- Four of these hold a robot's neck servo between its two shoulder servos, an upper and a lower one on each side. 20 a year.
- Datum: x outward from the robot's mid-plane; y = 0 and z = 0 on the shoulder servo's lug axis; z points away from the neck servo's middle.
- Shoulder servo: one M2.5 lug, its face at x 41 looking inward. The neck servo isn't there yet when this joint is made.
- Neck servo: two M2.5 lugs of 2.8 mm radius at x 15, y ±17, with faces at z −0.5. Its case rises past them inside x 11.
- The neck fork turns above z 5.5, out to x 25.
- A 50 N knock on the head puts about 84 N fore and aft on each upper tie.

Two joints at right angles set the shape. The shoulder screw runs along the tie, so its hole lies in the end face. In 6 mm plate a 2.7 mm hole leaves 1.65 mm above and below. I mill the tie from 6061-T6, which needs no bend.

A 7 mm slot, open at the inner end, lets a 4.5 mm screw head and its driver reach a 3 mm end web. At 84 N the M2.5 sees 84 / 3.4 = 25 MPa in shear.

Over the neck servo's lugs a rebate takes the plate down to 3.5 mm, so that it rests on their faces at z −0.5. The top is then at z 3, and a low 1.4 mm button head still clears the fork by 1.1 mm. The tie starts at x 11.5, half a millimetre from the case. It is 42 mm wide to take in both lugs, and two closed slots lighten it.

The part in CadQuery (millimetres):

```python
"""Cross tie. Ribbed tie from a shoulder servo's inner lug to the pan servo's lugs; z = 0 is the height of that lug."""

import cadquery as cq

FACE, LUG_X, LUG_Y = 14.5, 15, (5, -12, -29)
LUG_R = 2.8
CLEAR = {2: 2.2, 2.5: 2.7, 3: 3.2}
SHEET = 2
CORNER = 1.6                             # inside corners of milled windows
DECK_W = 144
SHOULDER_X = DECK_W / 2 - SHEET - FACE
TIE_T, TIE_W, TIE_IN, TIE_WEB, TIE_SLOT, TIE_CLOSED = 6, 42, 11.5, 3, 7, 10.5

TIE_OUT, TIE_REBATE = SHOULDER_X - FACE, LUG_X + LUG_R + 0.4
TIE_SCREWS = [(LUG_X, LUG_Y[1] - y) for y in LUG_Y[::2]]

slot_x = TIE_OUT - TIE_WEB - 17 / 2
tie = (
    cq.Workplane("XY")
    .moveTo((TIE_IN + TIE_OUT) / 2, 0)
    .rect(TIE_OUT - TIE_IN, TIE_W)
    .pushPoints([(slot_x, -TIE_CLOSED), (slot_x, TIE_CLOSED)])
    .slot2D(17, 4)
    .extrude(TIE_T / 2, both=True)
)

window = (
    cq.Workplane("XY")
    .box(TIE_OUT, TIE_SLOT, TIE_T)
    .edges("|Z")
    .fillet(CORNER)
    .translate((TIE_OUT / 2 - TIE_WEB, 0, 0))
)
rebate = (
    cq.Workplane("XY", origin=(TIE_IN, 0, -TIE_T / 2))
    .box(TIE_REBATE - TIE_IN, TIE_W, TIE_T / 2 + FACE - LUG_X, centered=(False, True, False))
)
screws = (
    cq.Workplane("XY")
    .pushPoints(TIE_SCREWS)
    .circle(CLEAR[2.5] / 2)
    .extrude(TIE_T / 2, both=True)
)
end_screw = (
    cq.Workplane("YZ", origin=(TIE_OUT, 0, 0))
    .circle(CLEAR[2.5] / 2)
    .extrude(-TIE_WEB)
)

result = tie.cut(window).cut(rebate).cut(screws).cut(end_screw)
```
